We need a lid for the encoder chamber of a servo motor: 20,000 a year, proof against water jets, removable for service.

Datum is the housing's rear face and the shaft axis, with x to the right seen from the rear and y up. The face is a 60 mm cross with 40 mm arms; its two upper notches are filled out to a 70 mm circle, where the housing's corners slope away. The chamber's mouth is 54.6 mm across; 1.6 mm in, a flat roof narrows it. Four pockets lie beside it, and the upper two reach into the filled corners, so those must be covered too.

A flat rubber gasket lies between, 1 mm thick; its opening clears a 56 mm circle and the pockets. It wants a squeeze of about a quarter, the same on every motor. M3 threads, 6 mm deep, wait at (26, −16), (−16, −26), (−26, 16) and (16, 26). Encoder parts stand 0.9 mm out of the face within a 40 mm circle. The lid may rise 10 mm.

An even gasket squeeze shouldn't depend on how hard someone tightens four screws. A land 55.6 mm across and 0.75 mm high therefore seats on the metal rim of the chamber and stops the 1 mm gasket at 25%. Inside it, a 54.2 mm pilot centres the lid.

The lid is die cast in A380, because outline, sloping corners and inner pocket then cost nothing per piece. Only pilot, land and joint face are turned, and the holes drilled.

The plate is 2.65 mm thick. A 50 mm pocket leaves a 2 mm wall and puts the inner face 1.4 mm beyond the housing's face, 0.5 mm clear of the encoder. In the upper notches the plate thins at 45°, in line with the housing's corners, to 0.6 mm at the rim. Countersinks of 6.7 mm take flush M3 screws and leave about 1 mm of metal under the heads.

The part in CadQuery (millimetres):

```python
"""Rear cover. Here z = 0 is its joint face, 0.75 mm beyond the housing's rear face, and z rises away from the motor."""

from math import hypot, radians, tan
import cadquery as cq

LEAD_IN = 0.4
CLEAR = {2: 2.2, 2.5: 2.7, 3: 3.4}
FRAME, ARM, ARM_R, NOTCH_R = 60, 40, 3, 4
SCREW_NEAR, SCREW_FAR = 16, 26
FRONT_SCREWS = [(-SCREW_NEAR, SCREW_FAR), (-SCREW_FAR, -SCREW_NEAR), (SCREW_NEAR, -SCREW_FAR), (SCREW_FAR, SCREW_NEAR)]
COVER_SCREWS = [(y, x) for x, y in FRONT_SCREWS]  # the lid's four, mirrored from the motor's front screws
CORE_DRAFT, CAST_R = 3, 0.8
EAR_D = 70
SHELL = 2.7
CAVITY_D = FRAME - 2 * SHELL
GASKET_GAP = 0.75
COVER_LAND_D = 55.6
COVER_T, COVER_DRAFT, COVER_EDGE_R = 3.4 - GASKET_GAP, 2, 0.4
COVER_PILOT_D, COVER_PILOT_L, COVER_POCKET_D, COVER_WALL, COVER_SINK_D = CAVITY_D - 0.4, 2, 50, 2, 6.7
WEB_LAND, WEB_SLOPE = 0.6, 45  # two sloping webs in its upper notches cover the pockets in the housing's filled corners


def cover_outline():
    """The flat of the housing's rear end: the cross, with its upper notches filled out to the 70 mm circle where its corners slope away."""
    f, a = FRAME / 2, ARM / 2
    return (
        cq.Sketch()
        .polygon([(-f, f), (-f, -a), (-a, -a), (-a, -f), (a, -f), (a, -a), (f, -a), (f, f), (-f, f)])
        .vertices()
        .filter(lambda v: v.Y < 0 and hypot(v.X, v.Y) > EAR_D / 2)
        .fillet(ARM_R)
        .reset()
        .vertices()
        .filter(lambda v: v.Y < 0 and hypot(v.X, v.Y) < 0.75 * ARM)
        .fillet(NOTCH_R)
        .reset()
        .circle(EAR_D / 2, mode="i")
        .reset()
        .vertices()
        .filter(lambda v: v.Y > 0 and hypot(v.X, v.Y) > EAR_D / 2 - 0.01)
        .fillet(ARM_R)
    )


def cover_plate():
    """In the upper notches the plate is only a web, which slopes like the housing's corner."""
    gain = (COVER_T - WEB_LAND) * tan(radians(WEB_SLOPE))
    notches = (
        cq.Sketch()
        .push([(side * FRAME / 2, FRAME / 2) for side in (1, -1)])
        .rect(FRAME - ARM, FRAME - ARM)
        .reset()
        .vertices()
        .fillet(NOTCH_R)
    )
    slopes = (
        cq.Workplane("XZ")
        .polyline([
            (EAR_D / 2 + gain, 2 * WEB_LAND - COVER_T),
            (EAR_D / 2 + gain, COVER_T),
            (EAR_D / 2 - gain, COVER_T),
        ])
        .close()
        .revolve(360, (0, 0), (0, 1))
        .intersect(cq.Workplane("XY").placeSketch(notches).extrude(COVER_T, taper=-COVER_DRAFT))
    )
    return (
        cq.Workplane("XY")
        .placeSketch(cover_outline())
        .extrude(COVER_T, taper=COVER_DRAFT)
        .faces(">Z")
        .edges()
        .fillet(COVER_EDGE_R)
        .cut(slopes)
    )


def cover_pocket():
    floor = COVER_T - COVER_WALL
    return (
        cq.Workplane("XY", origin=(0, 0, -COVER_PILOT_L))
        .circle(COVER_POCKET_D / 2)
        .extrude(COVER_PILOT_L + floor, taper=CORE_DRAFT)
        .faces(">Z")
        .edges()
        .fillet(CAST_R)
    )


land = cq.Workplane("XY").circle(COVER_LAND_D / 2).extrude(-GASKET_GAP)
pilot = cq.Workplane("XY").circle(COVER_PILOT_D / 2).extrude(-COVER_PILOT_L).faces("<Z").edges().chamfer(LEAD_IN)

cover = (
    cover_plate()
    .union(land.union(pilot))
    .cut(cover_pocket())
    .faces(">Z")
    .workplane(origin=(0, 0, COVER_T))
    .pushPoints(COVER_SCREWS)
    .cskHole(CLEAR[3], COVER_SINK_D, 90)
)

result = cover
```
